- Closes the box on a motor's housing where the power leads come out, and holds down the potting compound round them when someone pulls the leads.
- Datum: centre of the box's top face, which is 32 x 30 mm.
- The opening in that face is a centred cross, about 25 x 14 mm and 17.5 x 23 mm.
- Four M3 threads at 25 x 23 mm spacing, centred.
- The leads pass through the middle in a bought rubber grommet, made for a 12 mm hole in a 1.5 mm panel.
- Coolant mist outside; liquid gasket goes under the part.
- 6,000 a year.

This is a flat cover that must not bow between its screws, or the gasket leaks. The grommet asks for a 1.5 mm panel, and steel of that thickness is stiff enough over a 25 mm span. DC01 is cheap and blanks cleanly in a two-station die. Tumbling takes off the burr that would cut the rubber, and paint keeps off the mist.

The outline is 33 x 31 mm, 0.5 mm past the box on every side, so a small offset of the casting does not show as a step. The screw holes are 3.4 mm, with 2.3 mm of metal left to the edges.

The 12 mm hole is smaller than the opening below. The sheet round it therefore bears on the compound and passes a pull on the leads to the four screws.

CAD program (build123d, mm):

```python
"""Outlet lid."""

from build123d import *

CLEAR = {3: 3.4, 4: 4.5, 6: 6.6}
OUTLET_W = 32
OUTLET_L = 30
OUTLET_SCREWS = (25, 23)
LID_T, LID_OVER, LID_HOLE = 1.5, 0.5, 12
LID_HOLES = [(i * OUTLET_SCREWS[0] / 2, j * OUTLET_SCREWS[1] / 2) for i, j in ((1, 1), (-1, 1), (-1, -1), (1, -1))]

with BuildPart() as lid:
    with BuildSketch():
        RectangleRounded(OUTLET_W + 2 * LID_OVER, OUTLET_L + 2 * LID_OVER, 1.5)
    extrude(amount=LID_T)
    Hole(LID_HOLE / 2)
    with Locations(*LID_HOLES):
        Hole(CLEAR[3] / 2)

result = lid.part
```
